Behind the 2 mm front panel of a wheel cover, a wall must close the gap back to the housing plate, whose face lies 75 mm behind the panel's front. The panel is 535 mm wide and 646 mm high, with 110 mm radii at both outer corners; its inner side stays open to the blade, and the top belongs to a hinge beam that ends 130 mm short of the outer edge. Three M6 knobs pass through the wall into threaded lugs inside it, all 28 mm behind the panel's front: two below, 205 and 405 mm from the inner edge, and one on the outer side, 125 mm up. Coolant runs down inside; 300 a year.

One strip can make the whole wall. I cut it from 2 mm DC01, 71 mm wide, and roll it to the panel's outline: along the bottom, round the lower corner, up the outer side and round the upper corner. The inside radius is 108 mm, which brings the outside flush with the panel's 110 mm. A single strip leaves no corner seam for coolant to leak through.

It ends 119 mm short of the outer edge along the top, so it clears the end of the hinge beam by 11 mm. Its back edge stops 2 mm before the housing plate, so the cover closes on its knobs and lugs and does not scrape the paint.

The three knob holes are 8 mm for M6 studs, which allows for the spread of a rolled and welded part. They are cut flat, before rolling, and all lie on straight stretches, where rolling does not distort them.

CAD program (CadQuery, mm):

```python
"""Right rim."""

import cadquery as cq

COVER_X = (1265, 1800)  # inner and outer edge
COVER_H, COVER_R, COVER_T = 646, 110, 2
PLATE_Z = (-87, -75)
KNOB_Z, SIDE_KNOB_Y = -28, 125
KNOB_X = (1470, 1670)

inner, outer = COVER_X
bend_x = outer - COVER_R
lip_x = bend_x - COVER_T / 2 - 8

rim = (
    cq.Workplane("XY", origin=(0, 0, PLATE_Z[1] + 2))
    .moveTo(inner, 0)
    .lineTo(bend_x, 0)
    .tangentArcPoint((outer, COVER_R), relative=False)
    .lineTo(outer, COVER_H - COVER_R)
    .tangentArcPoint((bend_x, COVER_H), relative=False)
    .lineTo(lip_x, COVER_H)
    .lineTo(lip_x, COVER_H - COVER_T)
    .lineTo(bend_x, COVER_H - COVER_T)
    .tangentArcPoint((outer - COVER_T, COVER_H - COVER_R), relative=False)
    .lineTo(outer - COVER_T, COVER_R)
    .tangentArcPoint((bend_x, COVER_T), relative=False)
    .lineTo(inner, COVER_T)
    .close()
    .extrude(-PLATE_Z[1] - 2 - COVER_T)
)

front_holes = (
    cq.Workplane("XZ")
    .pushPoints([(x, KNOB_Z) for x in KNOB_X])
    .circle(8 / 2)
    .extrude(-COVER_T)
)
side_hole = (
    cq.Workplane("YZ", origin=(outer, 0, 0))
    .center(SIDE_KNOB_Y, KNOB_Z)
    .circle(8 / 2)
    .extrude(-COVER_T)
)

result = rim.cut(front_holes).cut(side_hole)
```
